- An electrician takes this panel off to reach a transformer's terminals and voltage taps. It must come straight off, and rest in place while its screws go in.
- Datum: x = 0 at the case's middle, y = 0 on the wall flanges' outer face, positive outward; z = 0 on a ledge. Sizes in mm.
- Wall flanges: x ±283 to ±305. M5 nuts at x ±294, z 28 and 344. The upper left one, seen from outside, takes a small earth screw with a 10 washer.
- Ledge: from y −9.3 to 2.7. The floor pan's lip, 1.5 thick, stands before it and ends level with it.
- Above: the cover's skirt, 1.5 thick on the same flanges, with its lower edge at z 373.
- Inside: live set screws reach y 12.7 with the largest wire. Bare live metal needs 12.7 to the case.
- Outward room: 75.
- A 130 × 90 rating plate goes on the front.
- Indoors; no gap may pass a 12.5 probe. Yearly number: 400.

The set screws stand 12.7 outside the wall flanges, so a flat sheet would touch them. The panel is therefore dished by 26, which leaves 26 − 12.7 = 13.3 to live metal. That is only 0.6 more than required.

It is 1.5 mm DC01, laser-cut, bent six times and powder-coated. Four bends make a hat section, whose ears lie on the wall flanges. The dish is 566 wide, the full space between those flanges, and its sides give the hands a hold.

Two more bends close the dish above and below. Both flanges reach 10 inside the ears' plane. The lower one stands on the ledge and carries the panel's weight, about 3.3 kg. The upper one ends 1 below the cover's skirt.

On the ledge alone, the panel does not rest in place: its centre of mass lies about 22 outside the wall flanges, and the lip under it ends at 4.2, so it tips outward when let go. The two lower holes are therefore slots, 7 wide and open down to the ears' lower edge. The lower screws wait in their nuts, standing 4 out. The panel is lowered behind their 11.8 flanges with its top leaning out, and they hold it until it is swung in and they are tightened. With all screws out, it comes straight off.

The two slots and one hole of 7 take M5 screws with some play. The earth screw's hole is 6, so that its 10 washer keeps a 2 mm ring of metal to bite on. The flat front has ample room for the plate.

The part in build123d (millimetres):

```python
"""Service panel. Comes straight off, held by the sides of its dish. Its ears lie on y = 0, and its lower flange rests on the ledge, on z = 0. Seen from outside, y runs inward here, and x to the right"""

from build123d import *

SIDES = (-1, 1)
CASE_W = 610
SKIN = 1.5  # cover, panels and pan; also their inside bend radius
LIP_Z = 154  # top edge of the pan's lips
SKIRT_Z = 527  # lower edge of the cover's skirts
SEAM, DISH, DISH_TUCK = 1, 26, 10  # lugs and taps face the far side, away from conduit and cord, behind a dished service panel
SERVICE_H = SKIRT_Z - SEAM - LIP_Z
FLANGE_W = 22
SCREW_IN = 11  # case screws, from the ends
SCREW_X = CASE_W / 2 - SCREW_IN
SCREW_CLEAR = 7
EARTH_SCREW_Z, EARTH_SCREW_CLEAR = 498, 6  # a small pan head on each panel, whose toothed washer earths it
SERVICE_SCREW_Z = 182  # the service panel's lower screws
SERVICE_HOLES = [(SCREW_X, EARTH_SCREW_Z), *[(s * SCREW_X, SERVICE_SCREW_Z) for s in SIDES]]
STAY_L = CASE_W - 2 * FLANGE_W  # the space between the walls' flanges, and the dish's width


def bent(plane, middle, t, r):
    """Section of a sheet, t thick, bent at inside radius r along the corners of its middle line."""
    points = [Vector(p) for p in middle]
    ways = [(b - a).normalized() for a, b in zip(points, points[1:])]
    left, right, radii = [], [], []
    for point, a, b in zip(points, ways[:1] + ways, ways + ways[-1:]):
        across = Vector(-(a + b).Y, (a + b).X) * (t / 2 / (1 + a.dot(b)))
        left.append(point + across)
        right.append(point - across)
        if abs(turn := a.cross(b).Z) > 1e-6:
            radii += [(left[-1], r + t * (turn < 0)), (right[-1], r + t * (turn > 0))]
    with BuildSketch(plane) as section:
        Polygon(*right, *left[::-1], align=None)
        for corner, radius in radii:
            fillet(section.vertices().sort_by_distance(corner)[0], radius)
    return section.sketch


m, x = SKIN / 2, (STAY_L - SKIN) / 2
y, bend = -DISH - m, 2 * SKIN
hat = [(-CASE_W / 2, -m), (-x, -m), (-x, y), (x, y), (x, -m), (CASE_W / 2, -m)]
with BuildPart() as panel:
    extrude(bent(Plane.XY.offset(bend), hat, SKIN, SKIN), SERVICE_H - 2 * bend, dir=(0, 0, 1))
    extrude(bent(Plane.YZ, [(DISH_TUCK, m), (y, m), (y, SERVICE_H - m), (DISH_TUCK, SERVICE_H - m)], SKIN, SKIN), STAY_L / 2 - bend, both=True)
    with BuildSketch(Plane.XZ):
        with Locations([(at, z - LIP_Z) for at, z in SERVICE_HOLES]):
            Circle(SCREW_CLEAR / 2)
        with Locations((-SCREW_X, EARTH_SCREW_Z - LIP_Z)):
            Circle(EARTH_SCREW_CLEAR / 2)
        with Locations([(s * SCREW_X, SERVICE_SCREW_Z - LIP_Z) for s in SIDES]):  # open below, so that the waiting lower screws keep the panel from tipping out
            Rectangle(SCREW_CLEAR, SERVICE_SCREW_Z - LIP_Z, align=(Align.CENTER, Align.MAX))
    extrude(amount=SKIN, mode=Mode.SUBTRACT)

result = panel.part
```
